- The pin joins the outer link of a lifting arm to the inner link and turns with the outer one.
- Datum: the outer link's face toward the inner link.
- In the outer link: 50.4 mm holes through plates at 0 to 4 and 92 to 100 mm.
- Toward the inner link: a 6 mm brake disc, bore 55.4 mm, from 13 to 19 mm, on six M5 screws at 34.5 mm radius; a ring 55 mm across from 22 to 30 mm; tapered roller bearings of 45 mm bore at 30 to 45 and 100 to 115 mm.
- A retaining plate bears on the end at 115.5 mm, on four M5 screws at 16 mm radius. Between it and the bearing lies a shim ring, 45 by 55 mm and nominally 0.5 mm thick, chosen for no end play.
- Tubes of 8 and 4 mm pass through lengthwise and twist by 340 degrees.
- Bending moment 700 N m, over millions of lifts. 150 a year.

Everything here is round and on one axis, so the pin is turned from S355, which also welds well into the outer link's two plates. Its 50 mm stub spans both of them and ends 2 mm proud for the weld.

An 80 mm collar backs the brake disc and gives its screws 13 mm of thread. A 55 mm shoulder centres the disc. Then comes the 45 mm journal, with an 18 mm bore in which both tubes lie loose.

The journal's section modulus is π(45⁴ − 18⁴) / (32 × 45) = 8,720 mm³, so 700 N m gives 80 MPa. The step to the shoulder would concentrate that, so it has a 4 mm fillet, and the ring bridges it. I estimate 135 MPa there, against the 175 MPa that S355 endures. Journal, fillet and shoulder are turned in one chucking. The end face has four M5 threads between bore and rim.

The model, in build123d:

```python
"""Elbow pin. Hollow for two tubes. The moment of 700 N m gives 80 MPa on the journal and 135 MPa in its fillet.
The brief's datum lies at z = 298; the inner link is toward -z."""

import math
from collections import namedtuple
from build123d import *

Taper = namedtuple("Taper", "bore outside w cup_w")
shoulder_r = 4
seal_w = 8
disc_t = 6
elbow_bearing, elbow_bearing_z = Taper(45, 68, 15, 12), (183, 268)  # tapered roller bearings 32909
pin_bore, pin_shoulder, pin_collar, pin_stub = 18, 55, 80, 50
shim_t = 0.5
retainer_screw_r = 16
elbow_hub_to = elbow_bearing_z[1] + seal_w
elbow_disc_z = 279
elbow_screw_r = 34.5
arm_from = 298
arm_to = 398
PITCH = {3: 0.5, 4: 0.7, 5: 0.8, 6: 1, 8: 1.25, 10: 1.5, 12: 1.75}
G18 = (9.73, 0.907)
G14 = (13.16, 1.337)
G38 = (16.66, 1.337)
CORE = {3: 2.5, 4: 3.3, 5: 4.2, 6: 5, 8: 6.8, 10: 8.5, 12: 10.2, G18[0]: 8.8, G14[0]: 11.8, G38[0]: 15.25}
Z = Vector(0, 0, 1)


def outline(*corners):
    """A face through corners (x, y). A third number rounds that corner, or chamfers it if negative."""
    spots, turns = [Vector(c[0], c[1]) for c in corners], []
    for k, corner in enumerate(corners):
        p, size = spots[k], corner[2] if len(corner) > 2 else 0
        a, b = (spots[k - 1] - p).normalized(), (spots[(k + 1) % len(spots)] - p).normalized()
        half_angle = math.radians(a.get_angle(b)) / 2
        back = size / math.tan(half_angle) if size > 0 else -size
        crown = p + (a + b).normalized() * (size / math.sin(half_angle) - size) if size > 0 else None
        turns.append((p + a * back, crown, p + b * back))
    edges = []
    for (start, crown, end), after in zip(turns, turns[1:] + turns[:1]):
        if crown:
            edges.append(Edge.make_three_point_arc(start, crown, end))
        elif (end - start).length > 1e-6:
            edges.append(Edge.make_line(start, end))
        if (after[0] - end).length > 1e-6:
            edges.append(Edge.make_line(end, after[0]))
    face = Face(Wire(edges))
    return face if face.normal_at().Z > 0 else -face


def half_section(*corners):
    """Corners (radius, z) of a piece that is turned about z."""
    return Plane.XZ * outline(*corners)


def polar(r, angle, z=0):
    return Vector(r * math.cos(math.radians(angle)), r * math.sin(math.radians(angle)), z)


def toward(at, way, x_dir=None):
    """The place whose z axis points that way."""
    return Location(Plane(Vector(at), x_dir=x_dir, z_dir=way))


Bore = namedtuple("Bore", "at along d depth tap tap_depth pitch sink ream", defaults=(0, 0, 0, 0, 0))


def tapped(at, along, thread, length, depth=None):
    """A tapped hole; thread is a metric size, or (diameter, pitch)."""
    size, pitch = thread if isinstance(thread, tuple) else (thread, PITCH[thread])
    return Bore(Vector(at), Vector(along), CORE.get(size, size - pitch), depth or length + 3 * pitch, size, length, pitch)


def drill(bores):
    """Drills these holes in the piece that is being built."""
    for b in bores:
        r, mouth = b.d / 2, max(b.d, b.tap, b.sink) / 2
        steps = [(mouth, b.tap_depth), (r, b.tap_depth)] if b.tap else [(mouth, 0), (r, mouth - r)] if b.sink else []
        tool = half_section((0, -0.5), (mouth, -0.5), *steps, (r, b.depth), (0, b.depth + 0.6 * r))
        add(Solid.revolve(tool, 360, Axis.Z).moved(toward(b.at, b.along)), mode=Mode.SUBTRACT)


pin_from, pin_to = elbow_bearing_z[0] - shim_t, arm_to + 2
elbow_disc_top = elbow_disc_z + disc_t
elbow_screw_holes = [tapped(polar(elbow_screw_r, 30 + 60 * k, elbow_disc_top), Z, 5, arm_from - elbow_disc_top) for k in range(6)]
retainer_threads = [tapped(polar(retainer_screw_r, 45 + 90 * k, pin_from), Z, 5, 13) for k in range(4)]

r, bore = elbow_bearing.bore / 2, pin_bore / 2
with BuildPart() as pin:
    revolve(half_section((bore, pin_from, -0.8), (r, pin_from, -1), (r, elbow_hub_to, shoulder_r), (pin_shoulder / 2, elbow_hub_to), (pin_shoulder / 2, elbow_disc_top),
                         (pin_collar / 2, elbow_disc_top, -0.5), (pin_collar / 2, arm_from), (pin_stub / 2, arm_from), (pin_stub / 2, pin_to, -1), (bore, pin_to, -0.8)), Axis.Z)
    drill(elbow_screw_holes + retainer_threads)

result = pin.part
```
